- Side post of the rest that stops a truck's load from sliding back off the forks.
- Datum: back face of the fork frame (y forward), height of the lower screw.
- The frame is 25 mm thick. Its end has M12 threads at y 12.5, heights 0 and 90 mm.
- Forks' load face: y 65. The post must stay behind it.
- Two cross bars join the posts: y 4 to 54 at height 320 to 330, and y 14 to 54 at 823 to 833. Sensor arms join the outer side at y 12 to 24.
- A plate at y -3 passes behind the post as the forks shift sideways.
- The whole tilts back 4° about an axis at y -66, height 40. The mast's front, at y -56, must not be touched.
- Push from the load: up to 2 kN backward, at worst at the top.
- 500 a year.

The push bends the post front to back, so a flat plate set on edge is the right section, and one laser cut gives its whole outline. It is 15 mm S355, 863 mm high.

The front edge is at y 56, 9 mm behind the forks' face. The rear edge is at y -2, 1 mm clear of the plate that passes behind. This makes the post 58 mm deep where it is bent most. At the upper screw 2 kN x 743 mm = 1.49 kN m. With the 13.5 mm hole taken off, the section gives about 280 MPa, below the 355 MPa yield.

Higher up, the rear edge slopes forward to y 12. When the forks tilt back 4° the top swings back about 55 mm and, with no push on it, passes the mast 12 mm clear. A straight edge at y -2 would strike it.

Under the full push, a post with both holes in line with the threads would touch the mast. The upper screw must hold 2 kN x 833 / 90 = 18.5 kN, but an M12 of grade 8.8 grips only 6 to 8 kN by friction. So that post would slip 0.75 mm at each 13.5 mm hole, which lets the top back 13 mm, and bend about 7 mm more: 20 mm, 8 mm more than the gap. The upper hole is therefore at y 11.75 and the lower one at y 13.25. The screws then bear as soon as the post stands upright; press its top back while they are tightened. Only the 7 mm of bending is left, and the post clears the mast by about 5 mm.

The foot is narrower and rounded, and all cut edges that hands reach get a 0.3 mm chamfer.

CAD program (CadQuery, mm):

```python
"""Backrest post, in the truck's coordinates: the fork frame's back face is at y 1326 and the lower screw at z 450. x runs through the thickness."""

import cadquery as cq

EDGE_BREAK = 0.3      # on the cut edges of plates and covers that a hand meets
FORK_FACE_RETRACTED = 1321
REACH_OUT = 70
FORK_FACE = FORK_FACE_RETRACTED + REACH_OUT
FORK_T = 40
FRAME_Y = (FORK_FACE - FORK_T - 25, FORK_FACE - FORK_T)
FRAME_HALF = 395
BACKREST_X = (FRAME_HALF, 410)
BACKREST_Y = (FRAME_Y[0] - 2, 1382)
BACKREST_Z = (420, 1283)
BACKREST_SCREWS = (450, 540)
CLEARANCE = {3: 3.4, 4: 4.5, 5: 5.5, 6: 6.6, 8: 9, 10: 11, 12: 13.5, 16: 17.5}


def profile(corners):
    """A sketch through corners (u, v) or (u, v, radius)."""
    points = [c[:2] for c in corners]
    sketch = cq.Sketch().polygon(points + points[:1])
    for u, v, *radius in corners:
        if radius:
            sketch = sketch.reset().vertices(cq.selectors.NearestToPointSelector((u, v, 0))).fillet(radius[0])
    return sketch.reset()


thickness, (low, top) = BACKREST_X[1] - BACKREST_X[0], BACKREST_Z
outline = profile([
    (BACKREST_Y[0], low, 10),
    (BACKREST_Y[1] - 20, low, 10),
    (BACKREST_Y[1], low + 70, 20),
    (BACKREST_Y[1], top),
    (BACKREST_Y[0] + 14, top),
    (BACKREST_Y[0], 640, 50),
])
post = (
    cq.Workplane("YZ")
    .placeSketch(outline)
    .extrude(thickness)
    .faces("<X or >X")
    .edges()
    .chamfer(EDGE_BREAK)
)

y, play = sum(FRAME_Y) / 2, (CLEARANCE[12] - 12) / 2      # the lower hole is set forward by the play and the upper one back, so that the screws bear with the post upright
holes = (
    cq.Workplane("YZ")
    .pushPoints([(y + shift, z) for shift, z in zip((play, -play), BACKREST_SCREWS)])
    .circle(CLEARANCE[12] / 2)
    .extrude(thickness)
)

result = post.cut(holes)
```
